- Drives an encoder spindle from the tail of a motor shaft, without backlash, while the two axes may lie 0.2 mm apart.
- Both shafts end in a flat tongue, 4.5 mm wide and 6 mm long, with 0.6 mm lead-ins. The motor's is 14 mm across, the encoder's 10 mm, turned by 90°.
- Datum: the shoulder at the root of the motor's tongue. The encoder's shoulder faces it at 15.6 mm; this varies by up to 0.8 mm either way with build and heat.
- It passes through a 22 mm hole.
- Torque about 0.02 N m; 2,000 rpm, with frequent reversals.
- Must not push on the encoder's small bearings.
- 105 °C, greased for life.
- Quantity: 20,000 a year.

Two slots at right angles let the piece slide across both tongues and take up the offset. It is a plain cylinder, 14 mm in diameter and 14 mm long, with a 6 mm slot in each end and 2 mm between their floors.

Between shoulders 15.6 mm apart it has 1.6 mm of end float, so neither a short build nor a warm shaft clamps it between them. The encoder's bearings still feel the friction of the tight slots, as the tongues slide in them with heat and, where the axes are offset, at every turn. This drag is not yet known: measure it on the first mouldings, cold and at 105 °C, against what the bearings may carry.

Backlash would show directly as angle error, so the slots are tight: 4.38 mm at the floor and 4.49 mm near the mouth, against tongues of 4.5 mm. The legs spring open slightly. A 6 mm bore along the axis makes them slimmer, and 0.4 mm lead-ins guide the tongues in.

PPSU stays tough and springy at 105 °C and resists the grease. Injection moulding forms both slots directly; the mould parts at the waist, from which the outside, the bore and each slot taper or open toward the ends.

The model, in build123d:

```python
"""Coupling. Cross-slot coupling: one slot takes the motor's tongue, the other the encoder's.

z = 0 is the end toward the motor, nominally 0.8 mm from the shoulder of the motor's tongue; z points to the encoder."""

import math
from build123d import *

TONGUE_W = 4.5
TONGUE_L = 6
COUPLING_D, COUPLING_BORE, COUPLING_L = 14, 6, 2 * TONGUE_L + 2
COUPLING_TIGHT, COUPLING_DRAFT, COUPLING_LEAD = 0.12, 0.55, 0.4  # tight at the floor: the slots pinch the tongues, so that there is no backlash


def lean(length, angle):
    return length * math.tan(math.radians(angle))


def profile(corners, plane=Plane.XY):
    """A face through corners (x, y) or (x, y, radius)."""
    with BuildSketch(plane) as face:
        with BuildLine():
            Polyline(*[c[:2] for c in corners], close=True)
        make_face()
        for x, y, radius in (c for c in corners if len(c) == 3):
            fillet(face.vertices().sort_by_distance((x, y, 0))[0], radius)
    return face.sketch


def section(*corners):
    """The half section (radius, z) of a round piece."""
    return profile(corners, Plane.XZ)


waist, half = COUPLING_L / 2, (TONGUE_W - COUPLING_TIGHT) / 2
mouth = half + lean(TONGUE_L - COUPLING_LEAD, COUPLING_DRAFT)
flank = [(mouth + COUPLING_LEAD, 0), (mouth, COUPLING_LEAD), (half, TONGUE_L)]
slot = flank + [(-x, z) for x, z in flank[::-1]]
with BuildPart() as coupling:
    revolve(section((COUPLING_BORE / 2 + 0.1, 0), (COUPLING_D / 2 - 0.1, 0), (COUPLING_D / 2, waist), (COUPLING_D / 2 - 0.1, COUPLING_L),
                    (COUPLING_BORE / 2 + 0.1, COUPLING_L), (COUPLING_BORE / 2, waist)), Axis.Z)
    extrude(profile(slot, Plane.YZ), COUPLING_D, both=True, mode=Mode.SUBTRACT)
    extrude(profile([(x, COUPLING_L - z) for x, z in slot], Plane.XZ), COUPLING_D, both=True, mode=Mode.SUBTRACT)

result = coupling.part
```
